- Job: the pin on which a cabinet door's slotted stay turns and slides. One sits on the door, one on the floor.
- Datum: the flat face that the bush stands on.
- An M5 screw or stud passes through its middle. Its head or nut, 8 to 8.5 mm wide, presses on top. The thread allows a bush up to 8 mm tall.
- The stay is zinc-plated steel, 3.04 mm thick and 16 mm wide, with an eye and a slot 8.2 mm wide. Its top face lies up to 4.7 mm above the datum.
- At the door end a washer of 14 × 8.1 × 1.5 mm lies on the stay, and reaches 4.9 mm.
- The stay must move freely and not lift off.
- Load: 50 N on the edge of the open door puts about 360 N sideways on the bush.
- Dry indoor use, no lubrication; 200 a year.

The screw has to be tight while the stay stays loose, so the bush itself must carry the clamping. I give it a neck 5 mm long, just above the 4.9 mm that the stay and washer reach. The neck is 8 mm across, for 0.2 mm of play in the slot.

A flange of 14 × 2 mm overlaps the slot by 2.9 mm on each side and keeps the stay down. Total height is 7 mm, within the thread's reach, and the 5.2 mm bore clears M5.

Brass C360 slides dry on zinc-plated steel and cuts cleanly. The bearing pressure is 360 / (8 × 3.04) = 15 MPa, which is low for it. The shape is all round steps, so it is turned from bar and parted off in one chucking.

The part in OpenSCAD (millimetres):

```openscad
// Stay bush.

$fn = 96;

STAY_NECK = 5;
neck_d = 8;
head_d = 14;
head_h = 2;
bore = 5.2;
eps = 0.01;

module piece() {
    difference() {
        union() {
            cylinder(d = neck_d, h = STAY_NECK + head_h);
            translate([0, 0, STAY_NECK])
                cylinder(d = head_d, h = head_h);
        }
        translate([0, 0, -eps])
            cylinder(d = bore, h = STAY_NECK + head_h + 2 * eps);
    }
}

piece();
```
